Between a valve housing and its air actuator, an open frame has to line the two up, show leaks and carry up to 6.5 kN of thrust, in a hall that is hosed down. From the housing's 150 mm flange face upward, a shaft bearing with a 74.05 mm body reaches to +15, a 62 mm balancer moves up to +107, and a 42 mm bush hangs from the actuator down to +119; the actuator's face lies at +132, with a 45.9 mm pilot 6 mm long and four blind M8 threads on a 78 mm circle at 0°, 90°, 180° and 270°. The housing has four M8 threads on a 132 mm circle at 45° to those, a sprung guard band of 98.2 mm bore is screwed on at 135° and 315°, at +29 and +103, and the frame must come free of tight seals every year; 1,800 are made a year.

Screws, leaks and balancer must all be within reach or sight, so this is a cage with four legs. It touches no product, and 304 is enough. Investment casting forms the legs and windows, and only the end faces, the seats, the legs' outside and the holes are machined. Both seats are bored in one chucking, which lines bearing and actuator up.

The windows are 53 mm wide and 117 high. Through them the actuator's four screws go in from below, through a top plate 7 mm thick. The legs stand at 45°, between those screws.

Each leg keeps 124 mm², or 82 where guard screws pierce it. Two of each make 412 mm², and 6500 / 412 = 16 N/mm². The top plate is stressed harder, since it bends between the legs. Each screw loads it with 1625 N at 39 mm from the axis, and each leg holds it at 45 mm, the centre of the leg's section. Seen from the line through two opposite screws, a third screw pulls 39 mm out and two legs hold 45 × 0.707 = 31.8 mm out. If the legs don't help by bending, the plate takes 1625 × (2 × 31.8 − 39) / 2 = 20,000 N mm at each of the two screws on that line. Beside the 9 mm hole a section of 17 x 7 mm is left, with a modulus of 139 mm³. That gives 144 N/mm², where cast 304 yields at 175 or more.

The legs' outside is 98 mm, which the guard fits closely. The flange is 8 mm thick, with four clearance holes and one tapped M8 hole, where a screw pressed against the housing jacks the frame clear of the seals.

The part in CadQuery (millimetres):

```python
"""Yoke. It stands on the housing's flange face at z = 0; names that end in _Z or _ZS count from 264 mm below that face."""

from math import cos, radians, sin
import cadquery as cq

EDGE, LEAD = 0.5, 1.5  # broken edge, lead-in
CROSS, DIAGONAL = (0, 90, 180, 270), (45, 135, 225, 315)
M8 = 8
M8_CLEAR = 9
M4 = 4
FLANGE_D, FLANGE_T, FLANGE_Z, FLANGE_CIRCLE = 150, 8, 264, 132
JACK_ANGLE = 270  # a fully threaded M8 x 30, which is a service tool, jacks the yoke clear of the tight seals
BEARING_D = 74
YOKE_D, YOKE_TOP_T, WINDOW_W, WINDOW_R = 98, 7, 53, 4
GUARD_SCREW_ANGLES, GUARD_SCREW_ZS = (135, 315), (293, 367)
ACTUATOR_Z = 396
ACTUATOR_CIRCLE = 78
PILOT_D = 46


def polar(r, angle, z=0):
    return (r * cos(radians(angle)), r * sin(radians(angle)), z)


def facing(point, angle):
    """An upright plane through the point that looks outward at the angle; its y runs up."""
    return cq.Plane(origin=point, xDir=polar(1, angle + 90), normal=polar(1, angle))


def yoke_window(plane):
    """The opening between two legs, which runs right through the yoke."""
    under = ACTUATOR_Z - YOKE_TOP_T - FLANGE_Z
    sketch = cq.Sketch().rect(WINDOW_W, under - FLANGE_T).vertices().fillet(WINDOW_R)
    return (
        cq.Workplane(plane)
        .center(0, (FLANGE_T + under) / 2)
        .placeSketch(sketch)
        .extrude(FLANGE_D / 2, both=True)
    )


def yoke_body():
    """The yoke before its windows and holes."""
    height, bore = ACTUATOR_Z - FLANGE_Z, BEARING_D / 2
    lintel = height - YOKE_TOP_T - WINDOW_R
    flange_r, yoke_r, pilot_r = FLANGE_D / 2, YOKE_D / 2, PILOT_D / 2
    return (
        cq.Workplane("XZ")
        .moveTo(bore + 1, 0)
        .lineTo(flange_r - EDGE, 0)
        .lineTo(flange_r, EDGE)
        .lineTo(flange_r, FLANGE_T - 1)
        .tangentArcPoint((flange_r - 1, FLANGE_T), relative=False)
        .lineTo(yoke_r + LEAD, FLANGE_T)
        .tangentArcPoint((yoke_r, FLANGE_T + LEAD), relative=False)
        .lineTo(yoke_r, height - EDGE)
        .lineTo(yoke_r - EDGE, height)
        .lineTo(pilot_r + EDGE, height)
        .lineTo(pilot_r, height - EDGE)
        .lineTo(pilot_r, lintel)
        .lineTo(bore, lintel)
        .lineTo(bore, 2)
        .close()
        .revolve(360, (0, 0, 0), (0, 1, 0))
    )


height, bore = ACTUATOR_Z - FLANGE_Z, BEARING_D / 2
part = yoke_body()
for plane in ("XZ", "YZ"):
    part = part.cut(yoke_window(plane))

part = (
    part.copyWorkplane(cq.Workplane("XY", origin=(0, 0, FLANGE_T)))
    .pushPoints([polar(FLANGE_CIRCLE / 2, a) for a in DIAGONAL])
    .hole(M8_CLEAR, FLANGE_T)
    .copyWorkplane(cq.Workplane("XY", origin=(0, 0, FLANGE_T)))
    .pushPoints([polar(FLANGE_CIRCLE / 2, JACK_ANGLE)])
    .hole(M8, FLANGE_T)
    .copyWorkplane(cq.Workplane("XY", origin=(0, 0, height)))
    .pushPoints([polar(ACTUATOR_CIRCLE / 2, a) for a in CROSS])
    .hole(M8_CLEAR, YOKE_TOP_T)
)
for a in GUARD_SCREW_ANGLES:
    part = (
        part.copyWorkplane(cq.Workplane(facing(polar(YOKE_D / 2, a), a)))
        .pushPoints([(0, z - FLANGE_Z) for z in GUARD_SCREW_ZS])
        .hole(M4, YOKE_D / 2 - bore)
    )

result = part
```
